A switch on the fixed frame reports that a draw-out circuit breaker is fully connected. The breaker needs something to work it. The datum is the switch's plunger in the connected position, at its pressed height.

- The plunger is 6 mm across and points down. Free, its tip hangs 3 mm lower; pressing it takes up to 10 N.
- From connected, the breaker moves forward 30 mm to test and 46 mm to isolated. The switch must be pressed when connected and free at both other positions.
- The breaker's right side is a flat 3 mm steel sheet. Its outer face lies 8 mm inboard of the plunger's axis, and its front edge 58 mm behind it. A bolt head on it starts 82 mm behind.
- The frame's wall is 11.5 mm outboard of the axis; the switch's body begins 6.5 mm up.
- Dry indoor air, 2,000 a year.

The sheet that can carry the striker ends 58 mm behind the plunger, so the part is an arm that reaches forward. It is laser-cut from 2.5 mm DC01, joggled 6.75 mm outward to bring it under the plunger, and spot-welded to the breaker's side.

- The arm stands on edge, 16 mm high, so the plunger's force meets its stiff direction: 10 x 58/(2.5 x 16²/6) = 5.4 MPa.
- A hump on its upper edge rises 5.5 mm to the pressed height. Beside the hump the edge runs 2.5 mm below the free plunger and can't touch it.
- The hump's flanks slope at 30°, so the plunger is lifted gradually and not struck from the side. The rear flank ends 12 mm behind the plunger's axis, so the switch is free long before test at 30 mm.
- The flat end for the welds stops 3 mm short of the bolt head.

The part in build123d (millimetres):

```python
"""Switch striker. Reaches forward from the breaker's right side; its hump lifts the position switch's plunger in the connected position only.
x runs to the right from the breaker's middle, y to the rear from the front edge of the frame's sides, and z up from the frame's feet; the datum, the pressed plunger's tip, lies at CELL_PLUNGER."""

from math import atan2, cos, degrees, dist, radians, sin
from build123d import *

def polar(centre, radius, angle):
    return (centre[0] + radius * cos(radians(angle)), centre[1] + radius * sin(radians(angle)))


def bearing(a, b):
    return degrees(atan2(b[1] - a[1], b[0] - a[0]))


SIDES = (-1, 1)  # right and left of a line, seen along it
CELL_PLUNGER = (188, 82, 243.5)
STRIKER_T = 2.5
STRIKER_Z = (222, 238)
CASE_X = 177


def outline(*points, r=0):
    """A polygon whose corners are rounded by r, or by a point's third number."""
    clockwise = sum((b[0] - a[0]) * (b[1] + a[1]) for a, b in zip(points, points[1:] + points[:1])) > 0
    with BuildSketch() as s:
        Polygon(*[p[:2] for p in (points[::-1] if clockwise else points)], align=None)
        for radius in {p[2] if len(p) > 2 else r for p in points} - {0}:
            corners = [p for p in points if (p[2] if len(p) > 2 else r) == radius]
            fillet([v for v in s.vertices() if any(dist((v.X, v.Y), p[:2]) < 1e-4 for p in corners)], radius)
    return s.sketch


def folded(t, *line, r=None):
    """The section of a sheet bent along its middle line; the inner radius is one thickness unless it is given."""
    r = r or t
    ways = [bearing(a, b) for a, b in zip(line, line[1:])]
    faces = {}
    for side in SIDES:
        faces[side] = [polar(line[0], t / 2, ways[0] + side * 90)]
        for point, before, after in zip(line[1:], ways, ways[1:]):
            turn = (after - before + 180) % 360 - 180
            corner = polar(point, t / 2 / cos(radians(turn / 2)), before + turn / 2 + side * 90)
            faces[side].append((*corner, r if turn * side > 0 else r + t))
        faces[side].append(polar(line[-1], t / 2, ways[-1] + side * 90))
    return outline(*faces[-1], *faces[1][::-1])


def prism(plane, sketch, length, mode, taper):
    if not taper:
        return extrude(plane * sketch, length, mode=mode)
    drafted = extrude(sketch, abs(length), taper=taper, mode=Mode.PRIVATE)
    return add(plane * (drafted if length > 0 else drafted.mirror(Plane.XY)), mode=mode)


def along_x(sketch, x0, x1, mode=Mode.ADD, taper=0):
    """Extrudes a sketch in (y, z)."""
    return prism(Plane.YZ.offset(x0), sketch, x1 - x0, mode, taper)


def along_z(sketch, z0, z1, mode=Mode.ADD, taper=0):
    """Extrudes a sketch in (x, y)."""
    return prism(Plane.XY.offset(z0), sketch, z1 - z0, mode, taper)


(x, y, z), (low, top), t = CELL_PLUNGER, STRIKER_Z, STRIKER_T
seat = CASE_X + 3 + t / 2
with BuildPart() as p:
    along_z(folded(t, (seat, 161), (seat, 140), (x, 124), (x, y - 14)), low, top)
    along_x(outline((y - 13, top), (y + 12, top), (y + 2.5, z, 2), (y - 3.5, z, 2)), x - t / 2, x + t / 2)

result = p.part
```
